A chromed steel rod, 25.43 mm over the chrome, slides in and out of a robot's spring balancer. It needs a greased guide in the balancer's steel head.

The head's seat is 38 mm in bore and runs from z = -20 (inside the barrel) to a stop shoulder at z = 26. Grease arrives through a single hole in the seat's wall, at z = 1. A wiper beyond the shoulder keeps dust out. Inside the barrel there is free length down to z = -200.

The guide must:
- stay in its seat without further parts;
- take 190 mm strokes at up to 0.33 m/s, with up to 500 N from the side;
- let grease reach the rod at whatever angle the guide is turned when it is pressed in.

The maker needs 200 a year.

Phosphor bronze runs well on hard chrome with grease. The side load is small: the rod bears on the 46 mm inside the seat, where the bore is tightest, less 6 mm for the grease groove, and 500 N over 25.5 x 40 mm is 0.5 MPa. Length is there to keep the rod straight, so the guide is 96 mm long and reaches from the stop shoulder to z = -70, well beyond its seat.

It is 38.05 mm outside, a press fit in the 38 mm bore. Pressing closes the bore by about as much, but only inside the seat. The bore is turned to 25.53 mm and ends near 25.48 there, which leaves the chromed rod 0.05 mm of play in diameter. The 50 mm beyond the seat stay at 25.53, with 0.10 mm of play. Between its two ends the guide so lets the rod lean by 0.075 mm in 96.

A groove 6 mm wide goes round the outside at z = -2 to 4, so the head's grease hole meets it at any angle. One 4 mm cross hole leads from there to a second groove round the rod. Between the two grooves 3.5 mm of wall remain. Bore, seat and grooves are turned in one holding, which keeps the bore in line with the seat.

The model, in build123d:

```python
"""Rod guide."""

import math
from collections import namedtuple
from build123d import *

STOCK = 3  # on cast faces that are machined
LEAD_IN = 0.8
HEAD_T = 20
ROD_D = 25.4
FINE_PITCH = {14: 1.5}  # plugs and couplings
PITCH = {3: 0.5, 4: 0.7, 5: 0.8, 6: 1, 8: 1.25, 10: 1.5, 12: 1.75, 16: 2, 20: 2.5} | FINE_PITCH
TAP_DRILL = {3: 2.5, 4: 3.3, 5: 4.2, 6: 5, 8: 6.8, 10: 8.5, 12: 10.2, 14: 12.5, 16: 14, 20: 17.5}


def up(z):
    return Pos(0, 0, z)


FACING_X = Rot(0, 90, 0)


def outline(nodes, inset=0):
    """A smooth face through nodes that run counter-clockwise: (x, y, radius) is a rounded corner, (x, y, radius, HUB) a circle."""
    wraps = [n[2] if len(n) > 3 else 0 for n in nodes]
    headings = []
    for k, a in enumerate(nodes):
        j = (k + 1) % len(nodes)
        b = nodes[j]
        headings.append(math.atan2(b[1] - a[1], b[0] - a[0]) + math.asin((wraps[k] - wraps[j]) / math.dist(a[:2], b[:2])))
    arcs = []
    for k, (x, y, r, *hub) in enumerate(nodes):
        start, turn = headings[k - 1], (headings[k] - headings[k - 1]) % math.tau
        if not hub:
            turn = turn - math.tau if turn > math.pi else turn
            r = math.copysign(r, turn)
            x, y = x - r / math.cos(turn / 2) * math.sin(start + turn / 2), y + r / math.cos(turn / 2) * math.cos(start + turn / 2)
        arcs.append([(x + (r - inset) * math.sin(start + turn * t), y - (r - inset) * math.cos(start + turn * t)) for t in (0, 0.5, 1)])
    edges = []
    for arc, following in zip(arcs, arcs[1:] + arcs[:1]):
        edges += [Edge.make_three_point_arc(*arc), Edge.make_line(arc[2], following[0])]
    return Face(Wire(edges))


def oblong(x0, y0, x1, y1, r):
    return [(x0, y0, r), (x1, y0, r), (x1, y1, r), (x0, y1, r)]


def rod(d, low, high, at=Pos()):
    return at * up(low) * Solid.make_cylinder(d / 2, high - low)


def turned(profile):
    """A profile of (radius, z), turned about Z."""
    return Solid.revolve(Face(Wire.make_polygon([(r, 0, z) for r, z in profile])), 360, Axis.Z)


Cut = namedtuple("Cut", "kind name places d depth cored above", defaults=(0, 0))


def drilled(name, places, d, depth, above=0):
    return Cut("drill", name, places, d, depth, 0, above)


def under_thread(m):
    return 3 * PITCH[m]


def cutter(cut):
    r, top, bottom = cut.d / 2, cut.above, -cut.depth
    if cut.kind == "seat":
        return turned([(0, 0), (r + LEAD_IN, 0), (r, -LEAD_IN), (r, bottom), (0, bottom)])
    if cut.kind == "tap":
        core, end = TAP_DRILL[cut.d] / 2, bottom - under_thread(cut.d)
        return turned([(0, top), (r, top), (r, bottom), (core, bottom), (core, end), (0, end)])
    if cut.kind == "spigot":
        return turned([(r, 1), (r + 2 * STOCK, 1), (r + 2 * STOCK, bottom), (r, bottom)])
    if cut.kind == "square":
        return Solid.extrude(outline(oblong(-r, -r, r, r, 31.5)), (0, 0, top))
    if cut.kind == "lead-in":
        return turned([(0, 0), (r + LEAD_IN, 0), (r - 0.5, -LEAD_IN - 0.5), (0, -LEAD_IN - 0.5)])
    if cut.kind == "countersink":
        return turned([(0, 0), (r, 0), (0, -r)])
    return rod(cut.d, bottom, top)


def machine(cuts):
    """Takes these features out of the part that is being built."""
    for cut in cuts:
        tool = cutter(cut)
        add([place * tool for place in cut.places], mode=Mode.SUBTRACT, clean=False)


def broken(profile, size=LEAD_IN):
    """The profile with a chamfer on each outside square corner."""
    out = []
    for a, b, c in zip(profile[-1:] + profile[:-1], profile, profile[1:] + profile[:1]):
        before, after = math.dist(a, b), math.dist(b, c)
        turn = ((b[0] - a[0]) * (c[1] - b[1]) - (b[1] - a[1]) * (c[0] - b[0])) / before / after
        if b[0] > 0 and turn > 0.99 and min(before, after) > 2.2 * size:
            out += [tuple(p + (q - p) * size / n for p, q in zip(b, end)) for end, n in ((a, before), (c, after))]
        else:
            out.append(b)
    return out


def steps(start, *outside, bore=0, edge=LEAD_IN):
    """A stepped round piece from z = start: each step is (diameter, the z where it ends)."""
    profile, z = [(bore / 2, start)], start
    for d, end in outside:
        profile, z = profile + [(d / 2, z), (d / 2, end)], end
    return broken(profile + [(bore / 2, z)], edge)


BUSH_PRESS = 0.05  # a bronze bush is so much over its seat, and its bore closes by about as much where the seat grips it
GUIDE_D = 38
GUIDE_FROM = -70
GUIDE_TO = HEAD_T + 6
GUIDE_GROOVE = (4, -2)
GUIDE_FIT = ROD_D + BUSH_PRESS + 0.08  # 0.03 of the play goes to the chrome
ROD_GUIDE = steps(GUIDE_FROM, (GUIDE_D + BUSH_PRESS, GUIDE_TO), bore=GUIDE_FIT)
GROOVE_FLOORS = (GUIDE_D - 3, ROD_D + 2.6)  # grease goes round the guide, through a cross hole, and round the rod
GUIDE_CUTS = [drilled("grease hole", [Pos(GUIDE_D / 2, 0, sum(GUIDE_GROOVE) / 2) * FACING_X], 4, 8)]

(high, low), (outer, inner) = GUIDE_GROOVE, GROOVE_FLOORS
with BuildPart() as guide:
    add(turned(ROD_GUIDE))
    add([turned([(outer / 2, low), (GUIDE_D, low), (GUIDE_D, high), (outer / 2, high)]), rod(inner, low, high)], mode=Mode.SUBTRACT)
    machine(GUIDE_CUTS)

result = guide.part
```
